- Closes the front of a thruster's motor and carries its front bearing.
- Datum: end face of the motor tube, on its axis. The tube is 90 mm outside, bored 83 mm for 16 mm.
- O-ring 79 x 2.5 mm seals bell to tube.
- Bearing carrier: flange 80 mm, pilot 49.96 mm and 8 mm long, two M4 screws at 35 mm radius. It seats 14 mm inside the tube and passes on 130 N of thrust, both ways.
- Two M5 x 175 bolts at 35 mm radius, a quarter turn from those screws, with 1 mm sealing washers. Their threads start 126 mm behind the datum and are 14 mm deep.
- Cable gland M16 x 1.5 at the tip, thread 8 mm long; two wires spread from it to the carrier.
- Zinc button, 25 mm, M4 screw, on the side.
- Sea water, 2 bar. Five a year.

Nearly every surface is round about one axis, so the bell is turned from 6061. Spigot and hollow are cut in one chucking, which keeps the bearing true to the motor tube.

The 82.94 mm spigot leaves 0.06 mm in the bore. It is 14 mm long, so its end is the carrier's seat, and the 50 mm hollow takes the pilot. The O-ring groove sits halfway along it; the bolt holes pass 1.8 mm inside the groove's floor.

The bolt heads sit 37 mm ahead of the datum. With the washer, that puts 11 mm of each bolt in its thread. The 12 mm seats open to the side, for tool and water.

The hollow narrows from 50 mm to 22 mm toward the gland, giving the wires room to spread. Outside, the nose curves at 125 mm radius to a 26 mm flat for the gland. The zinc sits in a flat spot 2 mm deep; its blind hole stops about 6 mm short of the hollow.

CAD program (OpenSCAD, mm):

```openscad
// Nose bell. The end face of the motor tube, the brief's datum, lies at z = -215; z runs aft, from the nose into the tube.

$fn = 96;
eps = 0.01;

PITCH = 0.7;  // M4
CORE = 3.3;  // M4
CLEAR = 5.5;  // M5
SCREW_D = 4;
RUN_OUT = 3;  // pitches drilled under a blind thread
POINT = tan(31);  // 118 degree drill
EDGE = 0.5;
BUTTON_D = 25;
BUTTON_TAP = 8.5;
POD_D = 90;
POD_R = POD_D / 2;
POD_Z0 = -215;
NOSE_Z = -312;
NOSE_FLAT = 13;
NOSE_ARC = 125;
NOSE_LAND = 14;
BELL_SPIGOT_D = 82.94;
BELL_SPIGOT_L = 14;
POD_GROOVE_W = 3.4;
POD_GROOVE_DEPTH = 1.95;
POD_GROOVE_ROOT = BELL_SPIGOT_D - 2 * POD_GROOVE_DEPTH;
TIE_R = 35;
TIE_SEAT_Z = -252;
TIE_SEAT_D = 12;
NOSE_ROOM = 50;
NOSE_ROOM_Z = -250;
NOSE_CONE_Z = -280;
NOSE_DRILL_D = 22;
NOSE_DRILL_Z = -286;
GLAND_D = 16;
GLAND_CORE = 14.5;
GLAND_TAP = 12;
CARRIER_Z = POD_Z0 + BELL_SPIGOT_L;
CARRIER_SCREW_R = 35;
CARRIER_TAP = 11;
POD_BUTTON_Z = -231;
POD_BUTTON_SPOT = 2;
NOSE_GROOVE_Z = POD_Z0 + BELL_SPIGOT_L / 2;

// The points between a and b on an arc of radius r that turns right.
function arc(a, b, r, steps = 24) =
    let (
        d = b - a,
        l = norm(d),
        c = (a + b) / 2 + [d[1], -d[0]] / l * sqrt(r * r - l * l / 4),
        from = atan2(a[1] - c[1], a[0] - c[0]),
        to = atan2(b[1] - c[1], b[0] - c[0])
    )
    [for (i = [1 : steps - 1])
        let (t = from + (to - from) * i / steps)
        c + r * [cos(t), sin(t)]];

// From the end of a bell's spigot to its rim; z is the shoulder, and the spigot points that way.
function bell_spigot(z, way) =
    let (r = BELL_SPIGOT_D / 2)
    [
        [r - EDGE, z + way * BELL_SPIGOT_L],
        [r, z + way * (BELL_SPIGOT_L - 1.5)],
        [r, z],
        [POD_R - EDGE, z],
        [POD_R, z - way * EDGE]
    ];

function nose_outside() =
    let (a = [POD_R, POD_Z0 - NOSE_LAND], b = [NOSE_FLAT, NOSE_Z])
    concat([a], arc(a, b, NOSE_ARC), [b]);

function nose_inside() =
    let (r = NOSE_ROOM / 2, drill_r = NOSE_DRILL_D / 2)
    [
        [r + EDGE, CARRIER_Z + eps],
        [r + EDGE, CARRIER_Z],
        [r, CARRIER_Z - EDGE],
        [r, NOSE_ROOM_Z],
        [drill_r, NOSE_CONE_Z],
        [drill_r, NOSE_DRILL_Z],
        [0, NOSE_DRILL_Z - drill_r * POINT]
    ];

module turned(points) {
    rotate_extrude() polygon(points);
}

// Drills along +z from the origin.
module drill(d, depth, point = false) {
    translate([0, 0, -eps]) cylinder(d = d, h = depth + eps);
    if (point)
        turned([[0, 0], [d / 2, 0], [d / 2, depth], [0, depth + d / 2 * POINT]]);
}

module tap(depth) {
    drill(CORE, depth + RUN_OUT * PITCH, point = true);
    drill(SCREW_D, depth);
}

module bell_groove(z) {
    translate([POD_GROOVE_ROOT / 2, z - POD_GROOVE_W / 2])
        square([POD_R - POD_GROOVE_ROOT / 2, POD_GROOVE_W]);
}

module tie_seat() {
    translate([0, 0, NOSE_Z - eps])
        linear_extrude(TIE_SEAT_Z - NOSE_Z + eps)
            hull()
                for (x = [TIE_R, 2 * POD_R - TIE_R])
                    translate([x, 0]) circle(d = TIE_SEAT_D);
}

difference() {
    turned(concat([[0, CARRIER_Z]], bell_spigot(POD_Z0, 1), nose_outside(), [[0, NOSE_Z]]));

    turned(concat([[0, CARRIER_Z + eps]], nose_inside()));
    translate([0, 0, NOSE_Z]) {
        drill(GLAND_CORE, NOSE_DRILL_Z - NOSE_Z);
        drill(GLAND_D, GLAND_TAP);
    }
    rotate_extrude() bell_groove(NOSE_GROOVE_Z);

    for (side = [-1, 1]) {
        translate([side * TIE_R, 0, CARRIER_Z])
            rotate([180, 0, 0])
                drill(CLEAR, CARRIER_Z - TIE_SEAT_Z + eps);
        rotate([0, 0, side > 0 ? 0 : 180]) tie_seat();
        translate([0, side * CARRIER_SCREW_R, CARRIER_Z])
            rotate([180, 0, 0])
                tap(CARRIER_TAP);
    }

    translate([0, POD_R, POD_BUTTON_Z])
        rotate([90, 0, 0]) {
            drill(BUTTON_D + 1, POD_BUTTON_SPOT);
            translate([0, 0, POD_BUTTON_SPOT]) tap(BUTTON_TAP);
        }
}
```
